Smoke filters sit in a square steel box, 150 mm outside with 8 mm corner radii, closed at one end by a flat door. Each side of the box needs a piece for the door to be fastened to.

- The door is 2 mm steel, 186 mm wide and 149 high, centred on the box. M4 × 10 screws pass it 84 mm to each side of the middle, 50 mm above and below.
- A foam gasket lies between door and box end. It is 5 mm thick and must always be squeezed to 3.4 mm, however hard the screws are tightened.
- Nothing may show beyond the door's edges.
- The door comes off at each filter change, so the threads must last.
- 600 pieces a year.

To fix the squeeze, the lug itself is the stop: it stands 3.4 mm proud of the box's end, and the door is screwed down hard on it.

It is a flat S235 bar, laser cut and welded to the box's side. The thickness is 8 mm. That takes all the thread a 10 mm screw has left behind a 2 mm door, and leaves 4.6 mm lying beside the box for the weld.

At 18 mm wide it ends flush with the door's edge and puts the screws on its middle line. At 124 mm long it stays on the flat of the box's side, which is 134 mm between the corner radii, and reaches 12 mm past each screw. The two M4 threads go right through. The corners have R3.

The part in CadQuery (millimetres):

```python
"""Door lug. It stands proud of the box's end; the door is screwed down hard on it, which sets the gasket's squeeze."""

import cadquery as cq

DOOR_LUG = (18, 124, 8)
DOOR_SCREW_STEP = 50

result = (
    cq.Workplane("XY")
    .box(*DOOR_LUG, centered=(True, True, False))
    .edges("|Z")
    .fillet(3)
    .faces(">Z")
    .workplane(origin=(0, 0, 0))
    .pushPoints([(0, -DOOR_SCREW_STEP), (0, DOOR_SCREW_STEP)])
    .hole(4)
)
```
